A box-section loader boom needs its upper edge closed, from the top of its back plate over a curved crown to a 56 mm cross tube at the nose. The two 4.76 mm side walls stand 72 mm apart inside; their edge runs straight for 261 mm from the strip's rear end, turns through 75° on a 145 mm radius, and runs straight for another 413 mm, with three 30 mm long locating tabs on each wall: one centred 36 mm from that rear end, two at 72 and 364 mm from the nose end. It works in tension, about 31 kN at worst, in rain and mud, and 300 are needed a year.

This is the tension side of the boom, so one unbroken strip is better than two pieces with a joint at the crown. It is 4.76 mm S355, laser cut about 870 mm long and rolled to the walls' 145 mm radius.

At 94 mm wide it overhangs each wall by about 6 mm, which gives a ledge for a fillet weld along the outside. Where a pair of slots crosses it, 84 mm of width is left: 31,000 / (84 × 4.76) = 78 MPa.

The slots are 5.06 mm wide for the 4.76 mm walls, so they hold the walls at their spacing. They are 38 mm long for 30 mm tabs. The extra 8 mm takes up the error of rolling and lets the curved strip drop over tabs that point in different directions.

CAD program (CadQuery, mm):

```python
"""Top strip, drawn upside down: its rear end is at y = 0, its outer face lies on z = 0, and it curves up toward +z."""

from math import cos, dist, radians, sin, sqrt, tan
import cadquery as cq

THIN, PLATE, THICK, HEAVY = 4.76, 6.35, 7.94, 9.53
BEND_R = {THIN: 6, PLATE: 8, THICK: 10, HEAVY: 12}
WELD_PLAY = 0.3
BOOM_W, BOOM_INSIDE = 94, 72
CROWN, CROWN_R, CROWN_UP, CROWN_OUT = (-281, 1017), 150, 115, 190
BELLY_UP = 110
NOSE = (-814, 896)
BACK_FOOT = (0, 220)
BACK_L = 390
BACK_BEND = 32
TAB_L, TAB_ROOM = 30, 8  # the slots are longer than their tabs, so that the rolled strip drops on
CROWN_TAB = 36
NOSE_TABS = (72, 364)
NOSE_TUBE = (56, 28, BOOM_W)  # rings are (outside, bore, length)


def step(point, heading, length):
    return (point[0] + length * cos(radians(heading)), point[1] + length * sin(radians(heading)))


def meet(p, a, q, b):
    """Where the line through p at heading a crosses the line through q at heading b."""
    return step(p, a, ((q[0] - p[0]) * sin(radians(b)) - (q[1] - p[1]) * cos(radians(b))) / sin(radians(b - a)))


def setback(radius, angle):
    return radius * tan(radians(abs(angle) / 2))


MOUNT_R = BEND_R[PLATE] + PLATE


def at_nose(point, heading):
    """Where a line from the point runs into the nose tube."""
    foot = meet(point, heading, NOSE, heading + 90)
    return step(foot, heading, -sqrt((NOSE_TUBE[0] / 2) ** 2 - dist(foot, NOSE) ** 2))


BACK_FACE = step(BACK_FOOT, BELLY_UP + 90, PLATE)
BACK_KNEE = step(BACK_FACE, BELLY_UP, BACK_L + setback(MOUNT_R, BACK_BEND))
CROWN_BEND = CROWN_OUT - CROWN_UP
CROWN_IN = meet(step(CROWN, CROWN_UP + 90, THIN), CROWN_UP, step(CROWN, CROWN_OUT + 90, THIN), CROWN_OUT)
CROWN_TO = at_nose(CROWN_IN, CROWN_OUT)
STRIP_FROM = meet(CROWN, CROWN_UP, BACK_KNEE, BELLY_UP - BACK_BEND)

t = THIN
angle, radius = CROWN_BEND, CROWN_R - THIN
start = dist(STRIP_FROM, CROWN) - setback(CROWN_R, angle)  # flat length behind the bend
rest = dist(CROWN_IN, CROWN_TO) - setback(radius, angle)  # flat length in front of it

# side profile, as (y, z)
hinge = (start, CROWN_R)
bend_end = step(hinge, angle - 90, CROWN_R)
tip = step(bend_end, angle, rest)

strip = (
    cq.Workplane("YZ")
    .moveTo(0, 0)
    .lineTo(start, 0)
    .threePointArc(step(hinge, angle / 2 - 90, CROWN_R), bend_end)
    .lineTo(*tip)
    .lineTo(*step(tip, angle + 90, t))
    .lineTo(*step(hinge, angle - 90, radius))
    .threePointArc(step(hinge, angle / 2 - 90, radius), (start, t))
    .lineTo(0, t)
    .close()
    .extrude(BOOM_W / 2, both=True)
)

# tab slots
slot_x = (BOOM_INSIDE + THIN) / 2
crown_slots = (
    cq.Workplane("XY")
    .pushPoints([(x, CROWN_TAB) for x in (-slot_x, slot_x)])
    .rect(THIN + WELD_PLAY, TAB_L + TAB_ROOM)
    .extrude(t)
)
nose_end = cq.Plane(
    origin=(0, *tip),
    xDir=(1, 0, 0),
    normal=(0, -sin(radians(angle)), cos(radians(angle))),
)
nose_slots = (
    cq.Workplane(nose_end)
    .pushPoints([(x, -back) for back in NOSE_TABS for x in (-slot_x, slot_x)])
    .rect(THIN + WELD_PLAY, TAB_L + TAB_ROOM)
    .extrude(t)
)

result = strip.cut(crown_slots).cut(nose_slots)
```
